Protect the leading edge of a foam wing on a hand-launched airplane that lands in grass.

- Right wing; distances are from the airplane's centre line and aft from its nose tip.
- Length to protect: 169 to 324 mm from the centre line, in front of the aileron.
- Wing section at 169 mm: leading edge at 193, chord 230 mm, 15.2 mm above and 9.9 mm below the chord plane.
- At 324 mm: leading edge at 233, chord 134 mm, 8.2 mm above and 5.3 mm below. Straight lines join the two; thickness follows the four-digit NACA curve, adjusted to end in a trailing edge 2.4 mm thick.
- The wing's two foam halves meet on the underside, 4 to 9 mm behind the leading edge.
- Loads: stalks, twigs and carton walls. Sun and damp, 0 to 40 °C.
- It should add only a few grams. 6,000 a year.

Foam dents at the leading edge first, so the guard is a hard skin that spreads a blow. PA6 is tough enough to be thin, and injection moulding gives the tapering curve directly.

The inside follows the wing 0.1 mm off its surface, which is the glue line. The wall is 0.7 mm throughout, so the step at the rear edge is only 0.8 mm and the weight about 5 g.

Seen from above, the guard reaches 24 mm behind the leading edge at its inner end and 13 mm at the outer, roughly in step with the chord. On the underside that passes the joint between the foam halves everywhere, so the guard also bridges the joint and keeps grass from opening it.

The section opens toward the rear, so the guard slides on from the front and comes off its core the same way.

CAD program (build123d, mm):

```python
"""Edge guard right. x = 0 is the airplane's centre line, with the right wing at -x; y runs aft from the nose tip; z is up, with the chord plane at 42."""

import math
from functools import cache
from build123d import *

WING_Z = 42
ROOT_X = 82  # the wing's root
EDGE = 1.2  # half the thickness of a trailing edge
GLUE = 0.1
DRAFT = 2  # degrees, where a prism is given none of its own; the guard's is 0
PANEL = [(ROOT_X, 190, 455, 18.5, 12, WING_Z), (133, 184, 436.5, 16.8, 11, WING_Z), (332, 235, 364, 7.8, 5.1, WING_Z)]
GUARD = [(169, 180), (324, 180), (324, 246), (169, 217)]  # leading-edge guard, seen from above
SKIN_WALL = 0.7


def fullness(u):
    """An aerofoil's thickness at the share u of its chord, as a share of the greatest (NACA four-digit)."""
    return 10 * (0.2969 * math.sqrt(u) - 0.126 * u - 0.3516 * u ** 2 + 0.2843 * u ** 3 - 0.1036 * u ** 4)


def rise(u, height, edge=EDGE):
    return (height - edge * 0.3) * fullness(u) + edge * u


STATIONS = [(1 - math.cos(k * math.pi / 20)) / (1 - math.cos(0.7 * math.pi)) for k in range(15)]
ROUND = [(u, 1) for u in STATIONS[::-1]] + [(u, -1) for u in STATIONS[1:]]


def foil(points):
    """A section from the trailing edge round the nose and back, closed by the blunt trailing edge."""
    return Wire([Edge.make_spline(points, parameters=list(range(len(points)))), Edge.make_line(points[-1], points[0])])


def foil_point(row, u, way, grow=0, edge=EDGE):
    x, front, back, up, down, z = row
    height = up if way > 0 else down
    normal = Vector(0, (rise(u, height) - rise(u + 1e-6, height)) / 1e-6, way * (back - front)).normalized() if u else Vector(0, -1, 0)
    return Vector(x, front + u * (back - front), z + way * rise(u, height, edge)) + normal * grow


def aerofoil(row, grow=0, edge=EDGE):
    return foil([foil_point(row, u, way, grow, edge) for u, way in ROUND])


def flipped(shape):
    return shape.mirror(Plane.YZ)


@cache
def panel_skin(grow=0):
    return Solid.make_loft([aerofoil(r, grow) for r in PANEL], ruled=True)


def plan(outline, inset=0, radius=0):
    face = Face(Wire.make_polygon(outline))
    if inset:
        face = Face(face.outer_wire().offset_2d(-inset, Kind.INTERSECTION))
    face = face.fillet_2d(radius, face.vertices()) if radius else face
    return face if face.normal_at().Z > 0 else -face


def prism(outline, z0, z1, draft=DRAFT):
    """A plan at z0, drawn up or down to z1; it narrows on the way by the draft."""
    face = outline if isinstance(outline, Face) else plan(outline)
    face = face if face.normal_at().Z > 0 else -face
    way = (0, 0, abs(z1 - z0))
    body = Solid.extrude_taper(face, way, draft) if draft else Solid.extrude(face, way)
    return Pos(0, 0, z0) * (body if z1 > z0 else body.mirror(Plane.XY))


@cache
def make_guard_left():
    with BuildPart() as guard:
        add(panel_skin(GLUE + SKIN_WALL))
        add(prism(GUARD, 20, 70, 0), mode=Mode.INTERSECT)
        add(panel_skin(GLUE), mode=Mode.SUBTRACT)
    return guard.part


make = make_guard_left

with BuildPart() as piece:
    add(flipped(make()))

result = piece.part
```
